- Outer half of a toy robot's left thigh shell, in view; it links hip and knee.
- Datum: hip axis at the seam with the inner half; y back, z up, w outward (mm).
- Inner half: a 4.8 socket, 1.2 deep, with a 2.3 × 8 screw from inside, at y −7, z −32.5.
- Hip crank: its end face is at w −8 on the axis; a 2.3 mm screw stands 6.4 out of it.
- Knee at z −57: shin tube, 7.4 to 7.6 across. The shin's fork face is at w 12.95, with a 15.5 boss outside it. Swing 12° each way.
- A leg bar on w −1 to 7 swings inside the shell, along its rear, and comes out at hip and knee; it is laid in before the halves are closed. Its upper eye, 8 across, is at y 15, z −3.
- A screwdriver must reach the pelvis 11 below the axis. A 5.4 trim peg closes that hole later.
- Front trim: 3.5 pegs on the seam at z −14 and −40.
- Loads: 5 N weight, 0.1 N m at the hip. 100,000 a year.

This half shows, and it also has to hold the crank and the knee. An ABS injection moulding with 1.8 mm walls does both: the cavity gives the curved outside, the core the posts inside.

The crank's end lies 8 mm beyond the seam, so a post grows from the outer wall, across the seam, to meet it. It is 5.6 mm across at the tip and takes the crank's screw. A smaller boss with a spigot locates the inner half and takes that half's screw, so no screw head shows outside.

At the knee the shell narrows to a tongue whose face is at w 12.7, 0.25 mm inside the fork. Its bore clears the shin's tube by about 0.2 mm at the seam and 0.4 mm outside, as both are drafted. A round relief clears the shin's boss. Openings at the rear, cut to w 7.3, leave the bar 0.3 mm at its side. The driver's hole is a straight 5.5 mm, 0.1 mm over the trim's peg. A panel, 0.8 mm proud, decorates the side.

The model, in build123d:

```python
"""Left thigh outer."""

import math
from bisect import bisect
from functools import cache
from itertools import accumulate
from build123d import *

FRONT = Plane.XZ
SIDE = Plane.YZ
WALL = 1.8
DRAFT = 1
PIN_DRAFT = 0.75
SKIN_DRAFT = 1.5
REACH = 60  # further than any shell is deep
PEG_HOLE_D = 3.6
WELL_D = 5
PILOT_D, PILOT_DEPTH, CLEAR_D, TUBE_D, BOSS_D, SPIGOT_D, SPIGOT, SEAT = 1.9, 17, 2.5, 7.4, 4.9, 4.6, 1.2, 2.8
THIGH_LENGTH = 57
LEG_X = 42
THIGH_X = 39
HIP_FACE = 23.2
BAR_WIDTH = 8
CRANK_SQUARE = 6.8
CRANK_END = 31
HIP_STOP_R = 11
HIP_WIRE = (-8.8, -6)
THIGH = ((-56, -18, 14, 15.5, 11, 3.4, 3.4), (-46, -17.5, 17, 17.7, 15.5, 3.4, 3.6), (-32, -17, 19, 17.3, 19, 3.2, 3.8), (-19, -17, 19, 15, 19.5, 3, 3.8), (-6, -16.3, 19, 12.5, 18, 2.8, 3.6),
         (4, -14.8, 16, 10, 17, 2.6, 3.4), (10, -11.3, 11.5, 6.5, 15, 2.4, 3), (14, -6, 6, 4, 10, 2.2, 2.4), (15.3, -2.5, 2.5, 3, 5, 2, 2))
THIGH_SIDE = [(-25, 15.2), (-25, -53.5), (6, -53.5), (25, -41), (25, 15.2)]
TONGUE = [(-10, -43), (-10, -67, 9.8), (8.5, -67, 8), (8.5, -43)]
TONGUE_HALF = 9.7
KNEE_D = 15.5
THIGH_SCREWS, BAR_WINDOW, BAR_SLOT = [(-7, -32.5)], (9.6, 25, -12.8, 7), (8.7, 25, -56, -44)
THIGH_CLIP = (5, -28)
THIGH_PANEL = [(-12, -25), (-4, -21.5), (13, -20), (13, -42), (7, -46.5), (-11, -46.5)]
FRONT_TRIM_PEGS = [(0, -14), (0, -40)]
SIDE_TRIM_PEG, ACCESS_D = (0, -HIP_STOP_R), 5.5  # the peg's hole also lets the driver through to the hip frame's bottom screw


def sin(degrees):
    return math.sin(math.radians(degrees))


def cos(degrees):
    return math.cos(math.radians(degrees))


def tan(degrees):
    return math.tan(math.radians(degrees))


def rectangle(u0, u1, v0, v1, r=0):
    return [(u0, v0, r), (u1, v0, r), (u1, v1, r), (u0, v1, r)]


def inward(outline, inset):
    """Each corner (u, v, radius) of an outline that is moved in by inset, as one point or as the three of its arc."""
    points = [Vector(*p[:2]) for p in outline]
    hand = math.copysign(1, sum(a.cross(b).Z for a, b in zip(points, points[1:] + points[:1])))
    corners = []
    for k, p in enumerate(points):
        come, go = (p - points[k - 1]).normalized(), (points[(k + 1) % len(points)] - p).normalized()
        p = p + Vector(0, 0, hand).cross(come + go) * (inset / (1 + come.dot(go)))
        if len(outline[k]) < 3 or not outline[k][2]:
            corners.append([p])
            continue
        radius, half = max(outline[k][2] - inset * math.copysign(1, hand * come.cross(go).Z), 0.2), come.get_angle(go) / 2
        corners.append([p - come * radius * tan(half), p + (go - come).normalized() * radius * (1 / cos(half) - 1), p + go * radius * tan(half)])
    return corners


def ring(plane, outline, w, inset=0):
    """The outline as a wire at the height w, or draped over a surface if w is a function of u and v."""
    lift = lambda p: plane.from_local_coords((p.X, p.Y, w(p.X, p.Y) if callable(w) else w))
    corners, edges = inward(outline, inset), []
    for corner, following in zip(corners, corners[1:] + corners[:1]):
        if len(corner) == 3:
            edges.append(Edge.make_spline([lift(p) for p in corner]) if callable(w) else Edge.make_three_point_arc(*map(lift, corner)))
        a, b = corner[-1], following[0]
        edges.append(Edge.make_spline([lift(a + (b - a) * k / 4) for k in range(5)], parameters=[0, 1, 2, 3, 4]) if callable(w) else Edge.make_line(lift(a), lift(b)))
    return Wire(edges)


def tiers(plane, outline, *levels):
    """A solid through the outline at each (w, inset)."""
    return Solid.make_loft([ring(plane, outline, w, inset) for w, inset in levels], ruled=True)


def pad(plane, outline, root, tip, inset=0, bevel=0, draft=DRAFT):
    """The outline at the height root, narrowing toward tip, where its edge may be bevelled."""
    drop = math.copysign(bevel, tip - root)
    levels = [(root, inset), (tip - drop, inset + abs(tip - drop - root) * tan(draft))]
    return tiers(plane, outline, *levels, *[(tip, levels[1][1] + bevel)] * bool(bevel))


def rib(plane, outline, root, tip, inset=0, draft=PIN_DRAFT):
    """The outline at the height tip, widening toward root."""
    return tiers(plane, outline, (root, inset - abs(tip - root) * tan(draft)), (tip, inset))


def post(plane, at, d, root, tip, draft=PIN_DRAFT):
    """A round post or core pin, d across at its tip."""
    length, base = abs(tip - root), Plane(plane.from_local_coords((*at, root)), x_dir=plane.x_dir, z_dir=plane.z_dir * math.copysign(1, tip - root))
    return Solid.make_cone(d / 2 + length * tan(draft), d / 2, length, base) if draft else Solid.make_cylinder(d / 2, length, base)


def turned(plane, profile, at=(0, 0), side=1):
    """A profile of (radius, w) revolved about the plane's normal through at; it is closed along the axis unless it ends where it began."""
    points = profile[:-1] if profile[0] == profile[-1] else [(0, profile[0][1])] * bool(profile[0][0]) + profile + [(0, profile[-1][1])] * bool(profile[-1][0])
    face = Face(Wire.make_polygon([plane.from_local_coords((at[0] + r, at[1], side * w)) for r, w in points]))
    return Solid.revolve(face, 360, Axis(plane.from_local_coords((*at, 0)), plane.z_dir))


def cut(*tools):
    add(list(tools), mode=Mode.SUBTRACT)


def keep(plane, side):
    """Trims the piece at the parting."""
    add(pad(plane, rectangle(-400, 400, -400, 400), 0, 400 * side, draft=0), mode=Mode.INTERSECT)


def between(rows, run, s):
    k = min(max(bisect(run, s), 1), len(rows) - 1)
    t = (s - run[k - 1]) / (run[k] - run[k - 1])
    return tuple(a + (b - a) * t for a, b in zip(rows[k - 1], rows[k]))


def lengths(rows):
    return [0, *accumulate(math.hypot(b[0] - a[0], max(abs(q - p) for p, q in zip(a[1:5], b[1:5]))) for a, b in zip(rows, rows[1:]))]


@cache
def stations(rows, inset):
    """Close rows on curves that pass through the given ones without overshoot, moved in by inset square to each curve."""
    run = lengths(rows)
    steps = [b - a for a, b in zip(run, run[1:])]
    rates = [[(q - p) / h for p, q in zip(a, b)] for a, b, h in zip(rows, rows[1:], steps)]
    slopes = [rates[0], *([2 * p * q / (p + q) if p * q > 0 else 0 for p, q in zip(a, b)] for a, b in zip(rates, rates[1:])), rates[-1]]
    fine = [tuple((1 + 2 * t) * (1 - t) ** 2 * a + t * (1 - t) ** 2 * h * p + t * t * (3 - 2 * t) * b + t * t * (t - 1) * h * q for a, b, p, q in zip(rows[k], rows[k + 1], slopes[k], slopes[k + 1]))
            for k, h in enumerate(steps) for t in (i / 12 for i in range(12))] + [rows[-1]]
    if not inset:
        return fine
    first, last = fine[0][0], fine[-1][0]
    places = [first + inset + (r[0] - first) * (1 - 2 * inset / (last - first)) for r in fine]
    columns = []
    for i, out in ((1, -1), (2, 1), (3, 1), (4, 1)):
        curve = []
        for a, r, b in zip(fine[:1] + fine, fine, fine[1:] + fine[-1:]):
            along, rise = b[0] - a[0], out * (b[i] - a[i])
            curve.append((r[0] + inset * rise / math.hypot(along, rise), out * r[i] - inset * along / math.hypot(along, rise)))
        found = [[p[1] + (q[1] - p[1]) * (v - p[0]) / (q[0] - p[0]) for p, q in zip(curve, curve[1:]) if min(p[0], q[0]) <= v < max(p[0], q[0])] or [min(curve[0], curve[-1], key=lambda p: abs(p[0] - v))[1]] for v in places]
        columns.append([out * (min if inset > 0 else max)(sizes) for sizes in found])
    return [(v, *sizes, *r[5:]) for v, r, *sizes in zip(places, fine, *columns)]


def arch(fine, run, s, side, inset):
    """The half section at s along the rows as (u, w) points; it starts a little past the parting, and leans in by the draft."""
    (v, u0, u1, *sizes), a, b = (between(fine, run, s + d) for d in (0, -1, 1))
    steep = min(math.hypot(1, max(abs(b[1] - a[1]), abs(b[2] - a[2])) / max(b[0] - a[0], 0.01)), 4)
    start, half, power = 0.8 + inset / 10, (u1 - u0) / 2, 2 / sizes[2 + (side < 0)]
    high = sizes[side < 0] + start
    lean = min(tan(SKIN_DRAFT) * steep * high, half / 2)
    turns = [(sin(k) ** power if 0 < k < 180 else 0, math.copysign(abs(cos(k)) ** power, cos(k))) for k in range(181)]
    return v, [((u0 + u1) / 2 + (half - lean * rise) * across, high * rise * (1 + sum(sizes[4:]) * across) - start) for rise, across in turns], lean / high


def spaced(points, count):
    run = [0, *accumulate(math.dist(a, b) for a, b in zip(points, points[1:]))]
    return [between(points, run, run[-1] * k / count) for k in range(count + 1)], run[-1] / count


@cache
def lofted(rows, side, inset):
    fine = stations(rows, inset)
    run, wires = lengths(fine), []
    count = min(max(round(lengths(rows)[-1] / 4.5), 10), 32)
    for k in range(count + 1):
        if side:
            v, points, lean = arch(fine, run, run[-1] * k / count, side, inset)
            points, step = spaced(points, 14)
            points = [Vector(u, v, side * w) for u, w in points]
            ways = [Vector(-lean, 0, way * side).normalized() * step for way in (1, -1)]
            wires.append(Wire([Edge.make_spline(points, ways, parameters=list(range(15)), scale=False), Edge.make_line(points[-1], points[0])]))
        else:
            loop = []
            for way in (1, -1):
                v, points, lean = arch(fine, run, run[-1] * k / count, way, inset)
                loop += [Vector(u, v, way * w) for u, w in spaced([(points[0][0], 0), *(p for p in points if p[1] > 0.3), (points[-1][0], 0)], 14)[0][::way][:-1]]
            wires.append(Wire([Edge.make_spline(loop[21:] + loop[:21], periodic=True, parameters=list(range(29)))]))
    return Solid.make_loft(wires)


def skin(rows, plane, side, inset=0):
    """The smooth body through the rows: its half on that side of the plane, or all of it for side 0."""
    return lofted(rows, side, inset).moved(plane.location)


def depth(rows, side, inset=0):
    """How far the skin stands from the parting, as a function of u and v."""
    fine = stations(rows, inset)
    run, places = lengths(fine), [r[0] for r in fine]

    def at(u, v):
        if not places[0] < v < places[-1]:
            return 0
        points = arch(fine, run, between([(s,) for s in run], places, v)[0], side, inset)[1][::-1]
        return max(between(points, [p[0] for p in points], u)[1], 0) if points[0][0] < u < points[-1][0] else 0
    return at


def panel(rows, plane, side, outline, proud, bevel=1):
    """A raised panel with a bevelled edge; a negative proud gives the cutter of a sunk one."""
    low, high = depth(rows, side, max(-proud, 0)), depth(rows, side, min(-proud, 0))
    levels = [(-4 * side, 0), (lambda u, v: side * (low(u, v) - 1), 0), (lambda u, v: side * (high(u, v) + 1), bevel * math.copysign(1.6, proud)), (REACH * side, bevel * math.copysign(1.6, proud))]
    return tiers(plane, outline, *levels) & skin(rows, plane, side, -proud) if proud > 0 else tiers(plane, outline, *levels) - skin(rows, plane, side, -proud)


def columns(plane, spots, side, wells):
    """The columns that stand in a half shell: tubes for the screws' heads, or bosses for their threads."""
    return [post(plane, spot, TUBE_D if wells else BOSS_D, side * REACH, -3 * side) for spot in spots]


def well(plane, spot, side, meet=0):
    steps = [(SPIGOT_D / 2 + 0.1, meet - 1), (SPIGOT_D / 2 + 0.1, meet + SPIGOT), (CLEAR_D / 2, meet + SPIGOT), (CLEAR_D / 2, meet + SEAT), (WELL_D / 2, meet + SEAT)]
    return turned(plane, steps + [(WELL_D / 2 + REACH * tan(0.6), meet + REACH)], spot, side)


def pilot(plane, spot, mouth, floor):
    way = math.copysign(1, floor - mouth)
    deep = min(abs(floor - mouth), PILOT_DEPTH)
    return turned(plane, [(PILOT_D / 2 + 0.6, way * mouth - 0.3), (PILOT_D / 2, way * mouth + 0.3), (PILOT_D / 2 - deep * tan(0.55), way * mouth + deep)], spot, way)


def fasten(plane, spots, side, wells, room):
    """Finishes the columns: a well in each tube, or a spigot and a pilot hole down to the wall of the room in each boss."""
    if wells:
        return cut(*[well(plane, spot, side) for spot in spots])
    walls = [max((point - plane.origin).dot(plane.z_dir) * side for point, _ in room.find_intersection_points(Axis(plane.from_local_coords((*spot, 0)), plane.z_dir))) for spot in spots]
    add([post(plane, spot, SPIGOT_D, side * 0.5, -side * SPIGOT, 1.5) for spot in spots])
    cut(*[pilot(plane, spot, -side * SPIGOT, side * (wall - 0.6)) for spot, wall in zip(spots, walls)])


def clip(plane, spot, side, tip):
    """A rib with a slot in its tip, into which a pair of wires is pressed before the shell is closed."""
    u, v = spot
    return rib(plane, rectangle(u - 2.7, u + 2.7, v - 0.65, v + 0.65), 30 * side, tip * side, draft=0.5) - pad(plane, rectangle(u - 0.95, u + 0.95, v - 2, v + 2), (tip - 1) * side, (tip + 3) * side, draft=2.5)


def square(size):
    return rectangle(-size / 2, size / 2, -size / 2, size / 2, 0.4)


THIGH_KNEE = (0, -THIGH_LENGTH)
THIGH_FLAT = HIP_FACE + 0.2 - THIGH_X


@cache
def thigh_form(side, inset=0):
    body = skin(THIGH, SIDE, side, inset) & pad(SIDE, THIGH_SIDE, -2 * side, 30 * side, inset)
    reliefs = [post(SIDE, THIGH_KNEE, KNEE_D + 0.8 + 2 * inset, 30 * side, -3 * side)] + [post(SIDE, (0, 0), 43 + 2 * inset, -30, THIGH_FLAT + inset, 10)] * (side < 0)
    return body.cut(*reliefs).fuse(pad(SIDE, TONGUE, -(0.5 + inset) * side, LEG_X - THIGH_X + (TONGUE_HALF - inset) * side, inset))


def thigh_notches(side):
    """Openings for the leg bar at hip and knee, and holes on the seam for the front trim's pegs."""
    outer = LEG_X - THIGH_X + BAR_WIDTH / 2 + 0.3
    window = pad(SIDE, rectangle(*BAR_WINDOW, 2), -2, outer) if side > 0 else rib(SIDE, rectangle(*BAR_WINDOW, 2), -25, 2, draft=1)
    return [window, pad(SIDE, rectangle(*BAR_SLOT), -2 * side, outer if side > 0 else -5)] + [post(FRONT, spot, PEG_HOLE_D, 12, 22, 0) for spot in FRONT_TRIM_PEGS]


@cache
def thigh_half(side):
    room, end = thigh_form(side, WALL), CRANK_END - THIGH_X
    stands = columns(SIDE, THIGH_SCREWS, side, side < 0) + [post(SIDE, THIGH_KNEE, 11, 30 * side, -3 * side)] + [post(SIDE, (0, 0), 11.6, -30, end), clip(SIDE, THIGH_CLIP, -1, 1.8)] * (side < 0)
    with BuildPart() as thigh:
        add(thigh_form(side))
        if side > 0:
            add(panel(THIGH, SIDE, 1, THIGH_PANEL, 0.8))
        cut(room.cut(*stands))
        keep(SIDE, side)
        cut(*thigh_notches(side), post(SIDE, THIGH_KNEE, TUBE_D + 0.2, 20 * side, -side, 0.8), post(SIDE, SIDE_TRIM_PEG, ACCESS_D, 5 * side, 25 * side, 0))
        if side > 0:
            add(post(SIDE, (0, 0), 5.6, 10.2, end))  # takes the hip crank's screw
            cut(pilot(SIDE, (0, 0), end, 9))
        else:
            cut(pad(SIDE, square(CRANK_SQUARE + 0.1), THIGH_FLAT - 0.5, end + 0.5, draft=0.5), post(SIDE, HIP_WIRE, 7, -25, -10, 0))
        fasten(SIDE, THIGH_SCREWS, side, side < 0, room)
    return thigh.part


result = thigh_half(1)
```
